- Gives a removable sheet hood something to be screwed to, and carries the hood while its screws are out.
- Datum: top of the deck, z 0.
- The hood's side is 2 mm stainless sheet, upright, with its lower edge at z 8. The bar goes on its inside.
- A bracket, 3 mm thick, stands outside the hood. An M5 x 10 screw comes through bracket and hood at z 16.
- On one side a control box stands 7 mm in from the hood's inner face.
- Load: a quarter of a 3 kg hood, plus knocks.
- Wet, oily surroundings; the hood comes off for every service.
- 160 a year.

A loose nut behind the hood can't be reached, and 2 mm sheet holds too little thread. So I weld a small threaded bar inside. It is 304 like the hood, so it welds without trouble and needs no coat.

The 10 mm screw spends 3 on the bracket and 2 on the hood. The remaining 5 sets the bar's thickness: the M5 thread is used over its full depth, about six turns, and the screw ends flush. It also leaves 2 mm to the control box.

The bar is 24 high and starts at the deck, 8 mm below the hood's edge. The hood therefore stands on its four bars, with the holes already at screw height. At 18 wide it leaves steel to weld on both sides of the thread.

It is laser-cut from plate, then drilled and tapped.

The model, in CadQuery:

```python
"""Nut bar, drawn flat: height runs along y, with the top of the deck at y 185, and thickness along z."""

import cadquery as cq

DECK_Z = 185
HOOD_SCREW_Z = 201
NUT_BAR = (18, 24, 5)  # welded into the hood, which stands on them while its screws are out


def make_nut_bar():
    return (
        cq.Workplane("XY")
        .center(0, DECK_Z + NUT_BAR[1] / 2)
        .rect(*NUT_BAR[:2])
        .extrude(NUT_BAR[2])
        .edges("|Z")
        .fillet(2)
        .cut(cq.Workplane("XY").center(0, HOOD_SCREW_Z).circle(5 / 2).extrude(NUT_BAR[2]))
    )


result = make_nut_bar()
```
